Cameras and workpieces up to 10 kg are bolted to this moving top of a positioning stage, 60 x 70 mm, through eight M4 holes round a 50 mm square and eight M3 round a 32 mm square. With heights from the mounting face and X from the table's middle, away from the motor, its top lies 30 high; it rides on two rows of 3 mm balls 21 mm each side of the centre line and 19.5 high, outside fixed rails 20.5 out and 22.5 high, and a nut block 24.5 high hangs from it by two M2.5 screws at X -1.5, 16 apart, each pulled with 600 N in an overrun. At the motor end a coupling guard 25 high and 24 wide reaches 12.7 mm under it; a sensor flag takes two M2 screws on one side at X 7 and 15, 23.5 high; 600 a year.

The balls need hard, straight tracks and the user a flat top, so the table is one piece of 100Cr6: milled soft, hardened at the raceways, ground on top, underside and tracks, then nickel plated with the tracks masked: a layer there would upset the balls' 0.005 mm preload and could flake under them.

Its skirts start 21.5 mm from the centre line, 1 mm off the rails, and reach down to 16.5, which puts 3 mm of steel below the balls' centres. The tracks are gothic arches of R1.56 with tapered mouths, and M2.5 holes beside them take the screws that stop the balls.

The plate is 5.5 mm thick, from the nut block's face to the top. The M4 holes over the skirts are blind with 6 mm of thread; the others go through. The nut block's screws are sunk 3 mm, so their 2.5 mm heads stay below the surface.

A pocket 14 x 26 mm and 1 mm deep lifts the underside to 25.5 at the motor end, 0.5 mm above the guard. Only 4.5 mm of plate is left there, which limits the screw length in that end's middle M4 hole.

The model, in CadQuery:

```python
"""Table."""

import math
import cadquery as cq

WIDTH = 60
EDGE = 0.4  # chamfer on outer edges
CORNER = 0.6  # chamfer on upright corners
INSIDE_R = 1  # inside corners of the hardened pieces
PITCH = {2: 0.4, 2.5: 0.45, 3: 0.5, 4: 0.7, 5: 0.5, 8: 1}  # M5 and M8 are fine threads
CLEAR = {2: 2.4, 2.5: 2.9, 3: 3.4, 4: 4.5}
COUNTERBORE = {2.5: 5.4, 3: 6, 4: 8}
MOUTH = 0.3  # how far a tapped hole's chamfer stands outside its thread
LEAD_IN = 0.3
POINT_ANGLE = 140
BALL_D = 3
PRELOAD = 0.005  # each track is so much narrower than its balls
TRACK_W = BALL_D - PRELOAD
BALL_Y, BALL_Z = 21, 19.5
GUIDE_GAP = 1  # between rail and skirt
ARCH_R = 0.52 * BALL_D  # each raceway is a gothic arch: two arcs that touch the ball at 45 degrees
RACE_LEAD = 1  # length of the taper at each mouth, over which the balls roll into their preload
END_OFFSET = 3.8
END_THREAD = 4.8
MOUNT_PITCH = 50  # square of the eight M4 holes
TABLE_L = 70
TOP_Z, SKIRT_Z = 30, 16.5
UNDER_Z = 24.5
SKIRT_Y = BALL_Y + GUIDE_GAP / 2
GROOVE_Y, GROOVE_W, GROOVE_DEPTH = 11, 4, 0.5
M3_PITCH = 32
GUARD_L, GUARD_W, GUARD_DEPTH = 14, 26, 1  # relief underneath, which passes over the coupling, its bowed guard and the guard's screws
RELIEF_R = 4.5  # corners of the relief
M4_THREAD = 6  # blind, in the skirts
NUT_X, NUT_SCREW_PITCH = -1.5, 16
NUT_SCREW_SINK = 3
FLAG_SCREW_Z = 23.5
FLAG_SCREW_PITCH = 8
FLAG_THREAD = 4.2
SENSOR_X = 11
FORE = (1, 0, 0)
AFT = (-1, 0, 0)
FAR = (0, 1, 0)
SIDES = (-1, 1)


def pair(pitch):
    return [side * pitch / 2 for side in SIDES]


def ring(pitch):
    """Eight places round a square."""
    return [(i * pitch / 2, j * pitch / 2) for i in (-1, 0, 1) for j in (-1, 0, 1) if i or j]


def facing(way, points):
    """Places on a face that looks that way."""
    return [cq.Location(cq.Plane(point, FAR if way[0] else FORE, way)) for point in points]


def placed(tool, places):
    """A copy of the tool at each place."""
    return cq.Workplane("XY").pushPoints(places).eachpoint(lambda place: tool.val().moved(place), True)


TABLE_END_HOLES = {way: [(way[0] * TABLE_L / 2, side * (BALL_Y + END_OFFSET), BALL_Z) for side in SIDES] for way in (AFT, FORE)}
FLAG_HOLES = [(SENSOR_X + x, WIDTH / 2, FLAG_SCREW_Z) for x in pair(FLAG_SCREW_PITCH)]


def tap_drill(size):
    return round(size - PITCH[size], 2)


def drill_depth(size, thread):
    """Full diameter of a blind tap hole: two pitches past its thread."""
    return thread + 2 * PITCH[size]


def point_length(d):
    return d / 2 / math.tan(math.radians(POINT_ANGLE / 2))


def turned(profile):
    """A solid of revolution about Z, from (radius, z) points."""
    return cq.Workplane("XZ").polyline(profile).close().revolve(360, (0, 0, 0), (0, 1, 0))


def tapped(size, thread, through=False):
    """The room of a chamfered tapped hole, from z = 0 down."""
    r, core, deep = size / 2, tap_drill(size), drill_depth(size, thread)
    end = [(0, -thread)] if through else [(core / 2, -thread), (core / 2, -deep), (0, -deep - point_length(core))]
    return turned([(0, 0), (r + MOUTH, 0), (r, -MOUTH), (r, -thread), *end])


def raceways():
    """The room of both ball tracks: four arcs round each ball, each struck from a point beyond the ball's centre."""
    shift = (ARCH_R - TRACK_W / 2) * math.cos(math.radians(45))
    root = math.sqrt(ARCH_R ** 2 - shift ** 2) - shift
    touch = TRACK_W / 2 * math.cos(math.radians(45))
    tracks = cq.Workplane("YZ")
    for y in pair(2 * BALL_Y):
        tracks = (
            tracks.moveTo(y + root, BALL_Z)
            .threePointArc((y + touch, BALL_Z + touch), (y, BALL_Z + root))
            .threePointArc((y - touch, BALL_Z + touch), (y - root, BALL_Z))
            .threePointArc((y - touch, BALL_Z - touch), (y, BALL_Z - root))
            .threePointArc((y + touch, BALL_Z - touch), (y + root, BALL_Z))
            .close()
        )
    return tracks.extrude(TABLE_L / 2, both=True)


def race_mouth():
    """The room of a raceway's lead-in, from z = 0 down."""
    return turned([(0, 0), (TRACK_W / 2 + LEAD_IN, 0), (TRACK_W / 2 - LEAD_IN, -2 * RACE_LEAD), (0, -2 * RACE_LEAD)])


def race_ends(x0, x1):
    return [place for way, x in ((AFT, x0), (FORE, x1)) for place in facing(way, [(x, y, BALL_Z) for y in pair(2 * BALL_Y)])]


def open_pocket(length, width, depth):
    """The room of a pocket with round corners and a filleted floor, which hangs from z = 0 and ends at x = 0."""
    long, high = length + 2 * RELIEF_R, depth + INSIDE_R
    return (
        cq.Workplane("XY")
        .box(long, width, high)
        .translate((-long / 2, 0, -high / 2))
        .edges("|Z")
        .fillet(RELIEF_R)
        .faces(">Z")
        .edges()
        .fillet(INSIDE_R)
    )


table = (
    cq.Workplane("XY", origin=(0, 0, SKIRT_Z))
    .box(TABLE_L, WIDTH, TOP_Z - SKIRT_Z, centered=(True, True, False))
    .edges("|Z")
    .chamfer(CORNER)
    .faces("<Z or >Z")
    .edges()
    .chamfer(EDGE)
)

# Channel, raceways in the skirts, and the two grooves in the top
channel = (
    cq.Workplane("XY")
    .box(TABLE_L, 2 * SKIRT_Y, UNDER_Z, centered=(True, True, False))
    .edges("|X")
    .fillet(INSIDE_R)
)
grooves = (
    cq.Workplane("YZ")
    .pushPoints([(side * GROOVE_Y, TOP_Z) for side in SIDES])
    .rect(GROOVE_W, 2 * GROOVE_DEPTH)
    .extrude(TABLE_L / 2, both=True)
)
table = table.cut(channel).cut(raceways()).cut(grooves)
table = table.cut(placed(race_mouth(), race_ends(*pair(TABLE_L))))
table = table.cut(
    open_pocket(GUARD_L, GUARD_W, GUARD_DEPTH).translate((GUARD_L - TABLE_L / 2, 0, UNDER_Z + GUARD_DEPTH))
)

# The user's holes: M4 round a 50 square, M3 round a 32 square. Screws go 5.5 deep at most, 4.5 over the relief
table = (
    table.cut(placed(tapped(4, M4_THREAD), [(x, y, TOP_Z) for x, y in ring(MOUNT_PITCH) if y]))
    .cut(placed(tapped(4, TOP_Z - UNDER_Z, through=True), [(x, 0, TOP_Z) for x in pair(MOUNT_PITCH)]))
    .cut(placed(tapped(3, TOP_Z - UNDER_Z, through=True), [(x, y, TOP_Z) for x, y in ring(M3_PITCH)]))
)

# Screws of the nut block, the raceway ends and the flag
table = (
    table.copyWorkplane(cq.Workplane("XY", origin=(NUT_X, 0, TOP_Z)))
    .pushPoints([(0, y) for y in pair(NUT_SCREW_PITCH)])
    .cboreHole(CLEAR[2.5], COUNTERBORE[2.5], NUT_SCREW_SINK, TOP_Z - UNDER_Z)
)
for way, holes in TABLE_END_HOLES.items():
    table = table.cut(placed(tapped(2.5, END_THREAD), facing(way, holes)))
table = table.cut(placed(tapped(2, FLAG_THREAD), facing(FAR, FLAG_HOLES)))

result = table
```
